A classroom robot of about 1 kg needs tyres that grip a smooth indoor track and can be changed by hand, without glue.

- Rolling diameter: 70 mm, which sets the robot's height.
- Rim: seat 51 mm in diameter and 11 mm wide, with a central ridge 53.4 mm in diameter and 7.4 mm wide.
- Room: the edge of a steel deck lies 8 mm inboard of the wheel's middle plane and must not be touched.
- In use each tyre carries about 4 N and passes on up to 0.11 N·m; a leaning hand adds 48 N for a moment.
- Dust from classroom floors is normal.
- Quantity: 2,000 a year.

Natural rubber grips smooth floors well and stretches far enough to go on by hand. I make the bore 49.5 mm, 1.5 mm under the rim's seat, so the tyre holds by a 3% stretch. The stretch also carries the tread outward: moulded at 70 mm, the tyre would measure about 71 mm on the rim, 1 mm more than the brief asks. So I mould it at 69 mm, with a hollow 63.4 mm in diameter. Rubber keeps its volume, so at the same width the squares of bore and outer diameter grow by the same amount, and on the rim the tyre measures √(69² + 51² − 49.5²) = 70.1 mm.

It is 13 mm wide, leaving 1.5 mm to the deck. A solid ring would be heavier and hard to stretch, so the section is hollow and open toward the rim, with walls 2.8 mm thick. The two side walls stand 7.4 mm apart and straddle the rim's ridge, which keeps the tyre in place.

The tread has 44 zigzag grooves, 2 mm wide measured round the tread (1.7 mm square across the groove) and 1.3 mm deep, and two narrow grooves that run round. They leave at least 1.5 mm of rubber over the hollow. The shoulders are chamfered by 0.8 mm.

The tyre is compression moulded: segments form the tread, and a loose core ring forms the hollow. The tyre is flexible enough to be peeled off that ring.

CAD program (CadQuery, mm):

```python
"""Tyre. A hollow tyre with a zigzag block tread, drawn a little smaller than its rim."""

import cadquery as cq

TYRE_D = 69  # as moulded; the rim stretches it to 70
TYRE_W = 13
TYRE_WALL = 2.8
TYRE_STRETCH = 1.5
TYRE_SHOULDER = 0.8
TREAD_COUNT = 44
TREAD_DEPTH = 1.3
TREAD_GROOVE = 2
TREAD_ZIGZAG = 2.6
TREAD_RING = (2.2, 1)  # the two grooves that run round: off the middle, width
RIM_D = 51

outer, bead, half = TYRE_D / 2, (RIM_D - TYRE_STRETCH) / 2, TYRE_W / 2
ring_z, ring_w = TREAD_RING
zigzag = [((-1) ** k * TREAD_ZIGZAG / 2, z) for k, z in enumerate((-half - 0.2, -ring_z, ring_z, half + 0.2))]
groove = (
    cq.Workplane("YZ")
    .workplane(offset=outer - TREAD_DEPTH)
    .polyline([(y + TREAD_GROOVE / 2, z) for y, z in zigzag] + [(y - TREAD_GROOVE / 2, z) for y, z in zigzag[::-1]])
    .close()
    .extrude(2 * TREAD_DEPTH)
)
grooves = cq.Workplane("XY").polarArray(0, 0, 360, TREAD_COUNT).eachpoint(lambda loc: groove.val().moved(loc))
rings = (
    cq.Workplane("XZ")
    .pushPoints([(outer, -ring_z), (outer, ring_z)])
    .rect(1.6 * TREAD_DEPTH, ring_w)
    .revolve(360, (0, 0, 0), (0, 1, 0))
)
hollow = cq.Workplane("XY").cylinder(TYRE_W - 2 * TYRE_WALL, outer - TYRE_WALL).edges("%CIRCLE").fillet(1)
tyre = (
    cq.Workplane("XY")
    .cylinder(TYRE_W, outer)
    .edges("%CIRCLE")
    .chamfer(TYRE_SHOULDER)
    .cut(cq.Workplane("XY").cylinder(TYRE_W + 2, bead))
    .cut(hollow)
    .cut(rings)
    .cut(grooves)
)

result = tyre
```
